Each folding arm of a 45 g quadcopter has two halves. This is the upper one: it carries the motor and turns on the body. 800,000 a year.

Millimetres: u outward from the pivot axis, z from the ground.

- Body: spigot Ø4.2 from a roof at z 22.8 down to 21.7; a Ø3.4 post below it.
- Motor: can Ø7 x 16, axis u 19, top z 26.7. Propeller hub above: Ø2.9 at z 27.9.
- Lower half: meets at z 20.4; beam 6 wide, root Ø6.5. Its horns fill the root's side walls to z 21.7, up to u 1. Its tenons are 4.08 across at u 10.8 to 12.8.
- Lower half's barb, outboard of the motor: 3.4 wide, 4.87 from the motor axis, underside z 18.3.
- Two 0.5 mm leads run hidden from motor to body.
- Landing: 5 N up at the motor axis. The halves must stay together.

The halves must snap together and stay together in a landing, so the material has to stretch. Polypropylene does, and 800,000 a year calls for injection moulding. Motor bore and pivot eye are formed from the same side, which keeps them parallel.

The motor sleeve is 9 mm across with a wall of about 0.9 mm. Six crush ribs, 6.8 mm across, grip the can. A 1 mm lip stops its top, and a 5.2 mm opening leaves shaft and hub free.

The beam is an upturned channel with 1 mm walls and roof. Leads run beneath the roof and round the post in the widened root. The side walls start 1 mm out from the pivot, where the other half's horns bear on them. The eye is 4.4 mm, for 0.2 mm of play on the spigot.

Outboard of the motor, two guard ribs continue below the joint as a loop. It springs over the barb with a strain of nearly 6%.

The model, in build123d:

```python
"""Arm."""

import math
from build123d import *

WALL = 1
DRAFT = 1
GAP = 0.1  # to the lower half
ARM_LENGTH = 19
PIVOT_PLAY = 0.2
SPIGOT_D = 4.2
LEAD_IN = 0.4
BEAM_WIDTH = 6
ARM_SEAM = 20.4
BEAM_TOP = 22.7
BEAM_ROOF = BEAM_TOP - WALL
BEAM_GROOVE, BEAM_GROOVE_SIZE = 5.1, (0.5, 0.15)  # across the top, just outside the body's hinge when the arm is open
ROOT_D = 6.5
ROOT_ROOM_D = 4.7
HORN_FRONT = 1
POD_D = 9  # a mouldable wall round the motor
POD_TOP, POD_OPENING = 27.7, 5.2
COLLAR_D, COLLAR_HEIGHT = 9.7, 1
SLEEVE_SPINE, CUP_SPINE, LEAD_WAY = (4.7, 4.2), (5.1, 3.4), (4.15, 1.4)  # reach and width of the ribs on the pod's inner side, and of the leads' way in them
CATCH_WIDTH = 3.6
CATCH_REACH = 5.3
CATCH_BOTTOM = 17.2
CATCH_BAR = 1
CATCH_TOP = 23.4
MOTOR_D = 7
MOTOR_TOP = POD_TOP - WALL
MOTOR_PRESS, MOTOR_PLAY, CRUSH_RIBS, CRUSH_RIB_D, CRUSH_RIB_LENGTH = 0.2, 0.12, 6, 0.8, 2.6


def inset(points, by):
    """An anticlockwise outline, moved inward."""
    moved = []
    for a, b, c in zip(points[-1:] + points, points, points[1:] + points[:1]):
        u, v = (Vector(q[0] - p[0], q[1] - p[1]).normalized() for p, q in ((a, b), (b, c)))
        shift = Vector(-u.Y - v.Y, u.X + v.X) * (by / (1 + u.dot(v)))
        moved.append((b[0] + shift.X, b[1] + shift.Y, b[2] and max(b[2] - math.copysign(1, u.cross(v).Z) * by, 0.3)))
    return moved


def ring(points, heights):
    """A closed wire through an outline's corners, each at its height and rounded by its radius."""
    corners, turns = [Vector(p[0], p[1], z) for p, z in zip(points, heights)], []
    for a, b, c, p in zip(corners[-1:] + corners, corners, corners[1:] + corners[:1], points):
        u, v = (a - b).normalized(), (c - b).normalized()
        half = math.radians(u.get_angle(v)) / 2
        back = min(p[2] / math.tan(half), 0.48 * (a - b).length, 0.48 * (c - b).length)
        turns.append((b + u * back, b + (u + v).normalized() * back * (1 - math.sin(half)) / math.cos(half), b + v * back))
    edges = []
    for p, turn, following in zip(points, turns, turns[1:] + turns[:1]):
        edges += [Edge.make_three_point_arc(*turn)] if p[2] else []
        edges.append(Edge.make_line(turn[2], following[0]))
    return Wire(edges)


def plan(points, z, by=0):
    """The face inside an outline at height z."""
    return Face(ring(inset(points, by), [z] * len(points)))


def tiers(*faces):
    """A solid with straight flanks through level faces."""
    return Solid.make_loft([f.outer_wire() for f in faces], ruled=True)


def prism(points, z0, z1, by=0, draft=0):
    """An outline drawn from z0 to z1, narrowing by the draft."""
    if not draft:
        return Solid.extrude(plan(points, z0, by), (0, 0, z1 - z0))
    return tiers(plan(points, z0, by), plan(points, z1, by + abs(z1 - z0) * math.tan(math.radians(draft))))


def oblong(x0, x1, y0, y1, r=0):
    (x0, x1), (y0, y1) = sorted((x0, x1)), sorted((y0, y1))
    return [(x0, y0, r), (x1, y0, r), (x1, y1, r), (x0, y1, r)]


def block(x0, x1, y0, y1, z0, z1):
    return prism(oblong(x0, x1, y0, y1), z0, z1)


def bar(plane, corners, start, end):
    """A section in one of the three main planes, drawn along that plane's normal."""
    section = Wire.make_polygon([plane.offset(start).from_local_coords(corner) for corner in corners])
    return Solid.extrude(Face(section), plane.z_dir * (end - start))


def pin(x, y, d, z0, z1, tip=None):
    """A round boss, pin or hole with its root at z0; without a tip's diameter it takes the draft."""
    tip = tip or d - 2 * abs(z1 - z0) * math.tan(math.radians(DRAFT))
    root = Plane((x, y, z0), z_dir=(0, 0, z1 - z0))
    return Solid.make_cylinder(d / 2, abs(z1 - z0), root) if tip == d else Solid.make_cone(d / 2, tip / 2, abs(z1 - z0), root)


def beam_plan(z):
    with BuildSketch(Plane.XY.offset(z)) as beam:
        Circle(ROOT_D / 2)
        Rectangle(ARM_LENGTH, BEAM_WIDTH, align=(Align.MIN, Align.CENTER))
    return beam.sketch


def lead_channel(z0, z1, end):
    """The leads' way along the beam and round the post."""
    inner = BEAM_WIDTH / 2 - WALL
    return block(0, end, -inner, inner, z0, z1) + pin(0, 0, ROOT_ROOM_D, z0, z1, ROOT_ROOM_D)


def behind_horns(back=-ROOT_D):
    """Above the seam, the root's walls belong to the cup: its two horns hook behind the arm's walls, so that the halves can't slide on each other in a landing."""
    return bar(Plane.XZ, [(back, ARM_SEAM), (HORN_FRONT, ARM_SEAM), (HORN_FRONT - 0.2, BEAM_ROOF), (back, BEAM_ROOF)], -ROOT_D, ROOT_D)


def collar(z):
    """The ring at the pod's seam, open where the catch lies."""
    with BuildSketch(Plane.XY.offset(z)) as band:
        with Locations((ARM_LENGTH, 0)):
            Circle(COLLAR_D / 2)
            Rectangle(POD_D, CATCH_WIDTH + 2 * WALL + (2 * GAP if z < ARM_SEAM else -WALL), align=(Align.MIN, Align.CENTER), mode=Mode.SUBTRACT)
    return band.sketch


def sleeve_bore():
    """The motor's seat in the arm: a lead-in, a drafted bore, and under the lip crush ribs that grip the can."""
    bore, foot = (MOTOR_D + MOTOR_PLAY) / 2, MOTOR_TOP - CRUSH_RIB_LENGTH
    with BuildPart() as seat:
        with BuildSketch(Plane.XZ.move(Pos(ARM_LENGTH, 0))):
            Polygon((0, ARM_SEAM), (bore + 0.2, ARM_SEAM), (bore + 0.07, ARM_SEAM + 0.4), (bore, MOTOR_TOP), (0, MOTOR_TOP), align=None)
        revolve(axis=Axis((ARM_LENGTH, 0), (0, 0, 1)))
        with Locations((ARM_LENGTH, 0)), PolarLocations((MOTOR_D - MOTOR_PRESS + CRUSH_RIB_D) / 2, CRUSH_RIBS, 180 / CRUSH_RIBS):
            add(pin(0, 0, CRUSH_RIB_D, MOTOR_TOP, foot, CRUSH_RIB_D) + pin(0, 0, CRUSH_RIB_D, foot, foot - 0.8, 0.2), mode=Mode.SUBTRACT)
    return seat.part


pod, spine, eye = ARM_LENGTH, ARM_LENGTH - SLEEVE_SPINE[0], SPIGOT_D + PIVOT_PLAY
with BuildPart() as catch:
    # two guard ribs go on below the seam as a loop, which springs over the barb on the cup
    with BuildSketch(Plane.XZ.move(Pos(pod, 0))):
        Polygon((3, CATCH_BOTTOM), (CATCH_REACH + 0.2, CATCH_BOTTOM), (CATCH_REACH + 0.2, ARM_SEAM + COLLAR_HEIGHT), (3.9, CATCH_TOP), (3, CATCH_TOP), align=None)
    extrude(amount=CATCH_WIDTH / 2 + WALL, both=True)
    add(pin(pod, 0, 2 * CATCH_REACH + 0.14, CATCH_BOTTOM, CATCH_TOP), mode=Mode.INTERSECT)
    add(block(pod, pod + 7, -CATCH_WIDTH / 2, CATCH_WIDTH / 2, CATCH_BOTTOM + CATCH_BAR, CATCH_TOP), mode=Mode.SUBTRACT)
    add(pin(pod, 0, POD_D + GAP + 0.07, CATCH_BOTTOM, ARM_SEAM, POD_D + GAP), mode=Mode.SUBTRACT)
with BuildPart() as arm:
    extrude(beam_plan(ARM_SEAM), amount=BEAM_TOP - ARM_SEAM)
    chamfer(arm.edges().group_by(Axis.Z)[-1], 0.2)
    add(lead_channel(ARM_SEAM, BEAM_ROOF, pod - CUP_SPINE[0] - GAP), mode=Mode.SUBTRACT)
    add(behind_horns(), mode=Mode.SUBTRACT)
    add(block(BEAM_GROOVE, BEAM_GROOVE + BEAM_GROOVE_SIZE[0], -BEAM_WIDTH, BEAM_WIDTH, BEAM_TOP - BEAM_GROOVE_SIZE[1], BEAM_TOP), mode=Mode.SUBTRACT)
    # motor sleeve
    add(pin(pod, 0, POD_D, ARM_SEAM, POD_TOP, POD_D - 0.15))
    chamfer(arm.edges().group_by(Axis.Z)[-1], 0.2)
    add(prism(oblong(spine, pod, -SLEEVE_SPINE[1] / 2, SLEEVE_SPINE[1] / 2, 0.4), BEAM_ROOF, POD_TOP, draft=DRAFT))
    extrude(collar(ARM_SEAM), amount=COLLAR_HEIGHT)
    add(catch.part)
    add(sleeve_bore(), mode=Mode.SUBTRACT)
    add(pin(pod, 0, POD_OPENING, MOTOR_TOP, POD_TOP, POD_OPENING + 0.3), mode=Mode.SUBTRACT)
    add(block(spine - WALL, pod, -LEAD_WAY[1] / 2, LEAD_WAY[1] / 2, ARM_SEAM, BEAM_ROOF), mode=Mode.SUBTRACT)
    # eye for the frame's spigot, with a lead-in
    add(pin(0, 0, eye, BEAM_ROOF, BEAM_TOP, eye), mode=Mode.SUBTRACT)
    add(pin(0, 0, eye, BEAM_TOP - LEAD_IN, BEAM_TOP, eye + 1.5 * LEAD_IN), mode=Mode.SUBTRACT)

result = arm.part
```
